Above a hot grill, a vertical pin holds the top of the spit. Staff pull the pin up by 40 mm with two fingers to free the spit. You are designing the grip on its upper end.

The pin's top is a 15 mm face with an M8 thread, 14 mm deep. It slides in a fixed sleeve with a 16 mm bore, whose flat top is 27 mm across and level with the pin's top when lowered. The grip must then rest on the sleeve, so that the pin can't drop through. Nothing above limits the height.

The pin weighs about 0.2 kg, so loads are only those of the fingers. Greasy hands, radiant heat and daily wiping are normal. Make 150 a year.

Fingers lift from below, so the grip needs an overhang rather than a long handle. I turn a knob that widens from 20 mm at its base to 28 mm over a height of 12 mm. Greasy fingers catch under the flare, and the smooth cone wipes clean.

The 20 mm base also acts as the stop. It overlaps the sleeve's 16 mm bore by 2 mm all round and stops the pin at the lower end of its travel.

The M8 stud is part of the knob. It is 12 mm long, so it doesn't bottom in the 14 mm hole, and an undercut next to the base lets the faces meet squarely. Stainless 304 stands the heat above the grill, and one piece has no joint within it that could loosen or trap fat. The thread in the pin could still work loose under daily wiping, and the pin would then lose its stop, so the stud goes in with a thread lock rated for 200 °C. The whole shape comes off the lathe.

The knob itself doesn't protect the fingers from heat. Bare steel burns skin within about a second from 70 °C, and above a lit grill the knob can get hotter than that. Staff therefore lift it with a dry heat-proof glove, and I give the operating instructions this line: "The knob above the spit gets hot. Until it has cooled, lift it only with a dry heat-proof glove." The flare catches gloved fingers too.

The part in OpenSCAD (millimetres):

```openscad
// Holder knob.

$fn = 96;

// The corners (diameter, level)
holder_knob = [
    [0, -12], [6.4, -12], [8, -11.2], [8, -2.5], [6.2, -2.5], [6.2, 0],
    [20, 0], [28, 12], [28, 14.2], [26.4, 15], [0, 15]
];

// A solid of revolution through the corners (diameter, level).
module turned(profile) {
    rotate_extrude()
        polygon([for (p = profile) [p[0] / 2, p[1]]]);
}

// M8 male thread from -12 to -2.5, at its major diameter; goes in with a thread lock rated for 200 C
turned(holder_knob);
```
